- Touch key in the curved side cover of a studio camera head; a finger on it puts the head on standby. It doesn't move.
- Datum: the common plane of two flat pads inside the cover, at the key's middle; each pad is the end of a boss, 8 mm across. Positions are (across, up) in mm, "out" is toward the cover's outer surface.
- Opening: four-sided, corners at (-15, 9), (-8, -12), (9, -7) and (15, 7), rounded 4 mm.
- The cover's outer surface is 19.4 mm out at the middle. It looks 10° up and 19° toward the negative side there, and the key must continue it.
- Two M3 threads, one in each pad, at (1, 18) and (1, -20).
- Sensor: a disc 10 mm across and 4 mm thick, which reads through 1 to 3 mm of plastic and must lie parallel to the surface.
- 200 a year.

The face has to follow a curved cover and the sensor sits at a compound angle. Printing in PA12 gives both without a tool, and paint hides the grain.

The key fills the opening with a 0.4 mm gap all round, and its face is cut to the cover's own curve. It goes in from inside. A foot 3 mm thick and 16 mm wide lies on the two pads and takes the two screws through 3.8 mm holes, so nothing shows outside.

An 11.5 mm pocket runs in from the back. Its floor is tilted like the face and leaves a skin of 1.5 mm, inside the sensor's range with some allowance for paint. The pocket is wider than the 10 mm disc because it runs straight in while its floor is tilted. The sensor is glued there.

The part in build123d (millimetres):

```python
"""Standby key. A touch key, flush with the cover. The floor of its pocket lies parallel to its face, and leaves a thin skin over the sensor.

Drawn in the head's coordinates: x points out, along the tilt axis, y across and z up. The brief's datum is at (246, -87, 376).
"""

import math
from functools import cache
from build123d import *

TILT_Z = 372.5
SEAM_X = 205
BARREL_R = 117.5
FLANK = [(114, 93), (113, 145), (111, 190), (108.5, 235), (108.5, 275), (111, 320)]  # (half width, z)
COVER_BACK = [(80, 286, 8), (150, 284, 8), (220, 294, 8), (290, 278, 11), (360, 280, 14), (430, 302, 25), (500, 222, 38)]  # control arches: (z, crown x, fall)
COVER_TAPER = ((203, 0), (250, 3), (300, 9.5))  # (x, loss of half width)
KEY_OUTLINE = ((-102, 385), (-95, 364), (-78, 369), (-72, 383))  # (y, z)
KEY_PAD_X = 246
KEY_SCREWS = [(-86, 394), (-86, 356)]
KEY_AT = (-87, 376)
KEY_FACE_X, KEY_LEAN = 265.4, (10, 19)  # the middle of the key's face, which looks so many degrees up and toward -y
KEY_SKIN = 1.5
TOUCH_T = 4
TOUCH_BORE = 11.5
DOWN = (Align.CENTER, Align.CENTER, Align.MAX)


def facing(way, *points):
    """Places at the points, with their z along way."""
    return [Location(Plane(point, z_dir=way)) for point in points]


def drilled(places, d, depth):
    with Locations(*places):
        Cylinder(d / 2, depth, align=DOWN, mode=Mode.SUBTRACT)


def vault(rows, plane_at, wall=0):
    """A solid under a flowing roof, which control arches (place, crown, fall) span; with a wall, the room under it."""
    half, net = 125, []
    for k, (at, crown, fall) in enumerate(rows):
        before, after = rows[max(k - 1, 0)], rows[min(k + 1, len(rows) - 1)]
        crown -= wall * math.hypot(1, (after[1] - before[1]) / (after[0] - before[0]))
        sag = fall * (1 + wall / 100) * (half / 100) ** 2
        net.append([plane_at(at).from_local_coords(p) for p in ((-half, crown - sag), (0, crown + sag), (half, crown - sag))])
    with BuildPart() as solid:
        extrude(Face.make_bezier_surface(net), 200, dir=-plane_at(0).y_dir)
    return solid.part


def keyhole(inset):
    """The column's outline across the tilt axis."""
    radius, leave = BARREL_R - inset, math.radians(11)
    flank = [(y - inset, z) for y, z in FLANK] + [(radius * math.cos(leave), TILT_Z - radius * math.sin(leave))]
    with BuildSketch() as outline:
        with BuildLine():
            for way in (1, -1):
                Spline(*[(way * y, z) for y, z in flank], tangents=[(0, 1), (way * math.sin(leave), math.cos(leave))])
            ThreePointArc(flank[-1], (0, TILT_Z + radius), (-flank[-1][0], flank[-1][1]))
            Line(flank[0], (-flank[0][0], flank[0][1]))
        make_face()
    return outline.sketch


@cache
def cover_dome(wall=0):
    """The side cover as a solid, before its dish and scoop."""
    with BuildPart() as cover:
        for x, taper in COVER_TAPER:
            with BuildSketch(Plane.YZ.offset(x)):
                add(keyhole(wall + taper))
        loft()
        add(vault(COVER_BACK, lambda z: Plane((0, 0, z), x_dir=(0, -1, 0)), wall), mode=Mode.INTERSECT)
        fillet(cover.edges().filter_by(lambda e: min(v.X for v in e.vertices()) > SEAM_X + 2 and e.center().Z > 100), 3 if wall > 0 else 4)
    return cover.part


def at_x(x, points, way=1):
    """Places (y, z) on a face across the tilt axis that looks along way."""
    return facing((way, 0, 0), *[(x, y, z) for y, z in points])


def key_outline(play=0):
    with BuildSketch() as outline:
        Polygon(*KEY_OUTLINE, align=None)
        fillet(outline.vertices(), 4)
        if play:
            offset(amount=-play)
    return outline.sketch


KEY_FACE = Location(Plane((KEY_FACE_X, *KEY_AT), z_dir=Vector(1, 0, 0).rotate(Axis.Y, -KEY_LEAN[0]).rotate(Axis.Z, -KEY_LEAN[1])))
TOUCH = KEY_FACE * Pos(Z=-KEY_SKIN) * Rot(X=180)

with BuildPart() as pocket:
    with Locations(*facing((1, 0, 0), (TOUCH * Pos(Z=TOUCH_T / 2)).position)):
        Cylinder(TOUCH_BORE / 2, 50)
    split(bisect_by=Plane(TOUCH), keep=Keep.TOP)
with BuildPart() as key:
    with BuildSketch(Plane.YZ.offset(KEY_PAD_X - 1)):
        add(key_outline(0.4))
    extrude(amount=30)
    add(cover_dome(), mode=Mode.INTERSECT)
    with BuildSketch(Plane.YZ.offset(KEY_PAD_X)):
        with Locations(Vector(KEY_SCREWS[0]) / 2 + Vector(KEY_SCREWS[1]) / 2):
            SlotCenterToCenter(math.dist(*KEY_SCREWS), 16, rotation=90)
    extrude(amount=-3)
    drilled(at_x(KEY_PAD_X, KEY_SCREWS), 3.8, 3)
    add(pocket.part, mode=Mode.SUBTRACT)

result = key.part
```
